The last gear of a hobby servo turns the user's horn with 0.137 N m at stall, and is made 200,000 times a year. Heights count from the thrust collar below it: a pinion 6.0 mm away (8 teeth, module 0.35, 25 degrees, shift +0.3, tip factor 0.9) spans -0.23 to 3.07 mm; a 4.0 mm bearing, in a boss 5.2 mm across, runs from a seat at 3.32 to 4.97 mm; the roof is at 4.02 mm, the room's radius is 4.9 mm, and stop blocks hang from the roof to 3.32 mm, their faces 120.8 degrees either side of the line pointing away from the pinion, to be met at 100 degrees of turn. From below comes a 1.4 mm sensor shaft ending at 3.22 mm, its last 2.2 mm flatted to 1.1 mm (±0.05), which must follow without play but take no end thrust; above the bearing goes a horn with a 28-tooth, 3.9 mm spline, 3 mm long, and a 1.7 mm tapping screw.

Wheel, stop, neck and spline are one moulding, so no joint carries the torque. The teeth take 0.137 / 0.00459 = 30 N, which calls for glass-filled nylon and a 3.0 mm face. With 26 teeth the wheel is 9.7 mm across and just clears the room.

The stop lug is 41.5 degrees wide, which puts contact at 100 degrees. It fills three tooth gaps on the side away from the pinion, and these never reach the mesh. The neck is 3.96 mm, with 0.04 mm of play.

The shaft's socket is only 1 percent tight on the round, because glass-filled nylon stretches little. Two crush ribs, 0.19 mm high, bite on the flat, by 0.04 mm even on the thinnest shaft, so no play is left. The socket's flat lies 0.5 mm from the axis, 0.1 mm behind the shaft's. Level with it, the socket would be 1.09 mm across, and the thickest shaft, 1.15 mm over its flat, would flatten the ribs and force it by 5 percent, which can split the hub. At 1.19 mm across, the socket leaves that shaft 0.04 mm. The ribs are only 0.12 mm wide, so that the 0.031 mm² of their section which it crushes finds room in the 0.038 mm² beside them. The floor stays 0.3 mm clear of the shaft, so thrust goes to the collar. A ring cored 1.8 mm deep between hub and rim avoids a thick lump that would sink.

The model, in build123d:

```python
"""Output gear, built up from its underside, with the pinion towards -X.

The heights named _Z count from the underside of the servo's case, 18.58 mm below the thrust collar's face.
"""

import math
from build123d import *

DRAFT = 0.5  # degrees on the walls
TOWER_Z = 23.2
TIP_Z = 26.6
RING_H = 0.35
WALL = 0.8
INSIDE_R = 0.2
LEAD_IN, LEAD_ANGLE = 0.3, 30  # at the mouth of each fit
STAGES = [
    (0.2, 20, (10, 0.3, 1), (46, -0.3, 1)),
    (0.2, 20, (14, 0.3, 1), (46, -0.3, 1)),
    (0.3, 20, (10, 0.35, 1), (30, -0.35, 1)),
    (0.35, 25, (8, 0.3, 0.9), (26, -0.155, 1)),
]
DEDENDUM, ROOT_ROUND = 1.25, 0.5  # modules; the round runs into the flanks without a notch
BACKLASH = 0.035
GEAR_DECK_Z = 14.4
WHEEL_Z = [14.55, 15.5, 16.75, 18.6]
WHEEL_FACE = [0.7, 1.0, 1.6, 3.0]
END_PLAY = 0.1
PRESS = 0.99  # a pressed bore over its shaft, which strains the nylon by 1 %
GATE_WELL_D = 1.2
GATE_WELL_DEPTH = 0.25
SEAT_Z = 21.9
SPLINE_D, SPLINE_TEETH, SPLINE_DEPTH = 3.9, 28, 0.17  # 28-tooth 3.9 mm servo horn spline, its teeth
HORN_HOLE_D, HORN_HOLE_DEPTH = 1.35, 3.7  # for a 1.7 mm tapping screw, its depth
JOURNAL_D = 3.96
THRUST_D = 5.6
LUG_INNER_R = 2.75
LUG_R = 4.75
LUG_GAPS = 3
TRACK_DEPTH = 0.2
HUB_D, RIM_D, WEB_T = 3.2, 6.0, 1.2
SHAFT_D = 1.4
SHAFT_L = 11.0
SHAFT_FLAT = 1.1
GEAR_FLAT_L, SOCKET_SPARE = 2.2, 0.3
SOCKET_FLAT = SHAFT_FLAT - SHAFT_D / 2 + 0.1  # from the axis; 0.1 behind the shaft's flat, as room for the crushed ribs
CRUSH_RIB_W, CRUSH_RIB_H, CRUSH_RIB_PITCH = 0.12, 0.19, 0.7
POT_H = 2.8
LEAD_W = LEAD_IN * math.tan(math.radians(LEAD_ANGLE))
UNDER_DECK_Z = GEAR_DECK_Z - WALL
CEILING_Z = TOWER_Z - WALL
TRACK_Z = CEILING_Z + TRACK_DEPTH
POT_Z = UNDER_DECK_Z - POT_H
SOCKET_DEPTH = POT_Z + SHAFT_L + SOCKET_SPARE - WHEEL_Z[3]
LUG_ANGLE = LUG_GAPS * 360 / STAGES[3][3][0]
UP = (Align.CENTER, Align.CENTER, Align.MIN)
BEHIND = (Align.MAX, Align.CENTER)


def level(z, down=False):
    return Plane((0, 0, z), x_dir=(1, 0, 0), z_dir=(0, 0, -1 if down else 1))


def polar(r, angle):
    return r * math.cos(angle), r * math.sin(angle)


def drafted(outline, start, end, radius=0.0, angle=DRAFT):
    """A prism of a flat outline from height start to height end, narrowing by the draft and rounded at its end."""
    plane = level(start, down=end < start)
    with BuildPart() as prism:
        extrude(plane * outline, abs(end - start), dir=plane.z_dir)
        draft(prism.faces().filter_by(Axis.Z, reverse=True), plane, angle)
        if radius:
            fillet(prism.faces().sort_by(Axis(plane.origin, plane.z_dir))[-1].edges(), radius)
    return prism.part


def keyed_outline(diameter, flat):
    """A circle with one flat, which faces -X and lies that far from the centre."""
    with BuildSketch() as outline:
        Circle(diameter / 2)
        with Locations((-flat, 0)):
            Rectangle(diameter, diameter, align=BEHIND, mode=Mode.SUBTRACT)
    return outline.sketch


def sector(inner, outer, start, span):
    with BuildSketch() as outline:
        with BuildLine():
            arcs = [CenterArc((0, 0), r, start, span) for r in (inner, outer)]
            for end in (0, 1):
                Line(arcs[0] @ end, arcs[1] @ end)
        make_face()
    return outline.sketch


def gear_outline(module, angle, teeth, shift, addendum, phase):
    """Involute teeth with round roots; the first tooth stands phase pitches from +X."""
    alpha, pitch = math.radians(angle), 2 * math.pi / teeth
    base = module * teeth / 2 * math.cos(alpha)
    tip, root = (module * (teeth / 2 + shift + k) for k in (addendum, -DEDENDUM))
    foot = max(root + ROOT_ROUND * module, base)
    thickness = math.pi / 2 + 2 * shift * math.tan(alpha) - BACKLASH / module / 2

    def half_angle(r):
        roll = math.acos(min(base / r, 1))
        return thickness / teeth + math.tan(alpha) - alpha - math.tan(roll) + roll

    radii = [foot + (tip - foot) * (k / 4) ** 1.5 for k in range(5)]
    rising, falling = ([polar(r, side * half_angle(r)) for r in radii] for side in (-1, 1))
    with BuildLine() as tooth:
        Spline(rising)
        ThreePointArc(rising[-1], (tip, 0), falling[-1])
        Spline(falling[::-1])
        ThreePointArc(falling[0], polar(root, pitch / 2), polar(foot, pitch - half_angle(foot)))
    return Face(Wire([edge.rotate(Axis.Z, (k + phase) * 360 / teeth) for k in range(teeth) for edge in tooth.edges()]))


def wheel_outline(stage):
    module, angle, _, wheel = STAGES[stage]
    return gear_outline(module, angle, *wheel, 0.5)


shoulder, lug, neck, tip = (z - WHEEL_Z[3] for z in (SEAT_Z - END_PLAY, TRACK_Z - 1.5 * END_PLAY, TOWER_Z + RING_H, TIP_Z))
bore = SHAFT_D * PRESS
with BuildPart() as gear:
    extrude(wheel_outline(3), WHEEL_FACE[3])
    # Thrust collar, and the stop lug, which fills three tooth gaps that never come into mesh
    Cylinder(THRUST_D / 2, shoulder, align=UP)
    extrude(sector(LUG_INNER_R, LUG_R, -LUG_ANGLE / 2, LUG_ANGLE), lug, dir=(0, 0, 1))
    # Neck, spline and the pilot hole of the horn screw
    Cylinder(JOURNAL_D / 2, neck, align=UP)
    with BuildSketch(level(neck)):
        pitch = 2 * math.pi / SPLINE_TEETH
        tooth = [(-0.42, SPLINE_DEPTH), (-0.14, 0), (0.14, 0), (0.42, SPLINE_DEPTH)]
        Polygon(*[polar(SPLINE_D / 2 - sunk, (k + part) * pitch) for k in range(SPLINE_TEETH) for part, sunk in tooth], align=None)
    extrude(amount=tip - neck)
    with Locations((0, 0, tip)):
        Hole(HORN_HOLE_D / 2, HORN_HOLE_DEPTH)
    # Coring between hub and rim
    with BuildSketch(mode=Mode.PRIVATE) as coring:
        Circle(RIM_D / 2)
        Circle(HUB_D / 2, mode=Mode.SUBTRACT)
    add(drafted(coring.sketch, 0, WHEEL_FACE[3] - WEB_T, 2 * INSIDE_R), mode=Mode.SUBTRACT)
    # Gate well opposite the lug, so that the melt's weld line lies among the idle teeth
    with Locations((-RIM_D / 2, 0)):
        Box(1.5 * GATE_WELL_D, GATE_WELL_D, GATE_WELL_DEPTH, align=UP, mode=Mode.SUBTRACT)
    # Socket of the sensor shaft: round at its mouth, then a ramp up to the key, with two crush ribs that take up all play.
    # Floor and ramp stay clear of the shaft, so that a push on the horn goes into the thrust collar below the gear
    with BuildSketch():
        add(keyed_outline(bore, SOCKET_FLAT))
        with Locations((-SOCKET_FLAT, 0)):
            with GridLocations(1, CRUSH_RIB_PITCH, 1, 2):
                SlotOverall(2 * CRUSH_RIB_H, CRUSH_RIB_W, mode=Mode.SUBTRACT)
    extrude(amount=SOCKET_DEPTH, mode=Mode.SUBTRACT)
    with Locations(level(0, down=True)):
        CounterSinkHole(bore / 2, bore / 2 + LEAD_W, SOCKET_DEPTH - GEAR_FLAT_L, 2 * LEAD_ANGLE)
    with Locations((0, 0, SOCKET_DEPTH - GEAR_FLAT_L)):
        Cone(bore / 2, bore / 2 - LEAD_IN, LEAD_IN, align=UP, mode=Mode.SUBTRACT)

result = gear.part
```
